Job: keep cutting dust out of a slot in a robot's base, in which a steel pin must stay free to bend over.

- The slot is 28 mm wide and 84 mm long with round ends, in a flat painted face.
- The pin is 25 mm across, stands in the middle of the slot and rises 15 mm above the face.
- The flat face reaches 19 mm from the slot's centre line on the narrower side.
- A lug passes over, its underside 3 mm above the face, and must not rub.
- The piece must not hinder the pin, and may be renewed with it.
- 800 a year.

The cover has to give way when the pin bends, so I use closed-cell EPDM foam. It keeps dust out and offers next to no resistance beside a steel pin.

At 1.5 mm thick it leaves 1.5 mm under the lug; a 3 mm sheet would rub. The outline is 92 × 36 mm with round ends, so a 4 mm band lies on the face all round the slot. Its self-adhesive back holds it there, with no screws for the lug to meet. The 24.4 mm hole is 0.6 mm smaller than the pin and closes softly round it.

A steel-rule die cuts outline and hole in one stroke, and the tool is cheap.

The model, in OpenSCAD:

```openscad
// Stop collar.

$fn = 96;

GASKET = 1.5;
STOP_PIN = [25, 123];
STOP_SLOT = [28, 56, 58];  // the slot's width, travel and depth
STOP_COLLAR = [36, GASKET];  // the turret's lug passes over it

module disc(d) {
    circle(d = d);
}

module slot(width, travel) {
    hull()
        for (x = [-travel / 2, travel / 2])
            translate([x, 0])
                circle(d = width);
}

linear_extrude(STOP_COLLAR[1])
    difference() {
        slot(STOP_COLLAR[0], STOP_SLOT[1]);
        disc(STOP_PIN[0] - 0.6);
    }
```
